- Carries the electronics and batteries inside a balloon module's case, and takes heat from a radio and a motor controller.
- Datum: the case's centre; x along, y to the rear.
- Rests on four posts with M3 inserts at x = ±78, y = -34 and 42.
- Room inside the lining: x ±85.7, y ±52.7. Leads rise from the floor at y = -45, out of connectors 10 mm across.
- Two boards above, on clinch standoffs for 4.2 mm holes: x = -53, -5, 5 and 63, each at y = -11 and 47.
- Battery below, 111 x 68, centred, with straps 16 mm wide, one lengthwise and one across at x = 29. A second one, 84 x 15, is centred at (-14, 43.5), with two ties.
- Leads pass at (-69, 0) and at x = 75.5, y = -6, 11 and 28, in grommets for 12 mm holes.
- Load: 60 N at 10 g.
- Two a year.

Heat and stiffness both point to sheet metal, so this is one flat plate of 5052 aluminium, 1.21 mm thick, laser-cut and deburred. A plastic plate would leave the radio's heat under the radio.

It measures 168 x 92 mm. The front edge stops at y = -40, which leaves the rising leads free; the rear edge clears the lining by 0.7 mm.

Taken as a beam between posts 156 mm apart, 60 N gives 60 x 156 / 8 = 1,170 N·mm. At the row of standoff holes, 84 mm of width remains, and the stress is about 57 MPa. The alloy yields at around 190.

Slots of 17 x 2 mm take the battery's straps. The small battery's ties use two 3.2 mm holes and two shallow notches in the rear edge. Corners are rounded to 4 mm.

An M3 clinch standoff needs about 6 mm from its centre to any edge. With the left strap slot centred on y = 0, like the right one, the standoff at (-53, -11) would have 3.2 mm to the slot's corner, with 1.1 mm of metal between. So the left slot is centred on y = 4. This gives 6.8 mm, and the strap runs 2 degrees askew. The four standoffs at y = 47 are 5 mm from the rear edge, and the lining leaves no room for a sixth, so that edge is held against a stop while they are pressed in.

The part in CadQuery (millimetres):

```python
"""Tray. It carries the boards above and the battery below, and spreads the heat of radio and motor driver."""

import cadquery as cq

M3_CLEAR = 3.4
POD_SOCKETS = [(-69, 0), (69, 0)]
TRAY_T = 1.21
TRAY_X = (-84, 84)
TRAY_Y = (-40, 52)
TRAY_POSTS = [(x, y) for y in (-34, 42) for x in (-78, 78)]
POD_WAYS = [POD_SOCKETS[0], (75.5, -6)]
BATTERY_WAY = (75.5, 11)
CHAMBER_WAY = (75.5, 28)
WAY_D = 12
STANDOFF_D = 4.2
BATTERY = (111, 68, 19)
BATTERY_STRAP_W = 16
STRAP_T = 1
STRAP_SLOTS_Y = (4, 0)  # the left slot lies further back, clear of a clinched standoff
CROSS_STRAP_X = 29
RESERVE = (84, 15, 16)
RESERVE_AT = (-14, 43.5)
RESERVE_TIES_X = (-40, 12)
FLIGHT_BOARD = (56, 66)
POWER_BOARD = (66, 66)
BOARD_INSET = 4
FLIGHT_BOARD_AT, POWER_BOARD_AT = (-29, 18), (34, 18)
TIE_T = 1
TIE_HOLE = 3.2


def sides(width):
    return -width / 2, width / 2


def board_holes(size):
    return [(x, y) for y in sides(size[1] - 2 * BOARD_INSET) for x in sides(size[0] - 2 * BOARD_INSET)]


TRAY_WAYS = POD_WAYS + [BATTERY_WAY, CHAMBER_WAY]
STANDOFFS = [(bx + x, by + y) for (bx, by), size in ((FLIGHT_BOARD_AT, FLIGHT_BOARD), (POWER_BOARD_AT, POWER_BOARD)) for x, y in board_holes(size)]

result = (
    cq.Workplane("XY")
    .moveTo(sum(TRAY_X) / 2, sum(TRAY_Y) / 2)
    .rect(TRAY_X[1] - TRAY_X[0], TRAY_Y[1] - TRAY_Y[0])
    .extrude(TRAY_T)
    .edges("|Z")
    .fillet(4)
    .pushPoints(TRAY_POSTS)
    .circle(M3_CLEAR / 2)
    .cutThruAll()
    .pushPoints(STANDOFFS)
    .circle(STANDOFF_D / 2)
    .cutThruAll()
    .pushPoints(TRAY_WAYS)
    .circle(WAY_D / 2)
    .cutThruAll()
    # battery strap slots
    .pushPoints(list(zip(sides(BATTERY[0] + STRAP_T), STRAP_SLOTS_Y)))
    .rect(2 * STRAP_T, BATTERY_STRAP_W + 1)
    .cutThruAll()
    .pushPoints([(CROSS_STRAP_X, y) for y in sides(BATTERY[1] + STRAP_T)])
    .rect(BATTERY_STRAP_W + 1, 2 * STRAP_T)
    .cutThruAll()
    # reserve ties: a hole in front, a notch in the back edge
    .pushPoints([(x, RESERVE_AT[1] - (RESERVE[1] + TIE_T) / 2) for x in RESERVE_TIES_X])
    .circle(TIE_HOLE / 2)
    .cutThruAll()
    .pushPoints([(x, TRAY_Y[1]) for x in RESERVE_TIES_X])
    .rect(TIE_HOLE, 2 * (TRAY_Y[1] - RESERVE_AT[1] - RESERVE[1] / 2))
    .cutThruAll()
)
```
